We need a mounting for the door hinges at the left front corner of a nitrogen cabinet. The shell is 6 mm clear PVC, 337 mm high. Measure from its front face and its underside.

Two steel hinge leaves, 52 mm tall and 2 mm thick, are centred 52 and 258 mm up. They lie parallel to the side wall, 12.3 mm outside it, from 2 mm ahead of the front face to 16 mm behind it. Each takes two M4 x 12 screws, 25 mm apart and 9 mm behind the front face. A 0.3 mm earth tape runs under the leaves, then folds over the top onto the roof and needs a level path there.

The shut door comes to 5 mm ahead of the front face. It weighs about 30 N, centred about 320 mm from the pins, and swings 195°. Wiped with diluted isopropanol; 400 a year.

With the door swung right round, its weight pulls the upper hinge away from the wall with 30 x 320 / 206 = 47 N. Pulled at the front, the leaf pries on its rear edge: 47 x 18 / 7 / 2 = 60 N a screw.

It is a 12 mm PVC bar, routed from sheet and solvent-cemented to the PVC wall. After the leaf and the tape, each screw has 9.7 mm of thread, 2.4 diameters, and still ends 2.3 mm short of the wall. The four M4 holes are tapped right through.

The bar is 40 mm deep. Of this, 36 mm lies on the shell and gives 36 x 325 = 11,700 mm² of cement between floor and roof. The other 4 mm reaches forward, backs the front edge of the leaves and stays 1 mm clear of the shut door. At 337 mm tall it ends level with the roof, so the tape crosses without a step.

CAD program (CadQuery, mm):

```python
"""Hinge lip, drawn lying flat: x runs back from the shell's front face, y up from its underside, z from the tape's side to the wall."""

import cadquery as cq

HEIGHT = 337
LIP_T = 12
HINGE_LIP_Y = (-4, 36)
DOOR_Z = 155
HINGE_ZS, HINGE_PITCH = (DOOR_Z - 103, DOOR_Z + 103), 25
LIP_LEAF_HOLE = 11
HINGE_Y = -2
HINGE_SCREW_ZS = [z + s * HINGE_PITCH / 2 for z in HINGE_ZS for s in (-1, 1)]

xs = HINGE_LIP_Y
ys = (0, HEIGHT)
holes = [(HINGE_Y + LIP_LEAF_HOLE, z) for z in HINGE_SCREW_ZS]
thickness = LIP_T

result = (
    cq.Workplane("XY")
    .moveTo(sum(xs) / 2, sum(ys) / 2)
    .rect(xs[1] - xs[0], ys[1] - ys[0])
    .pushPoints(holes)
    .circle(4 / 2)
    .extrude(thickness)
)
```
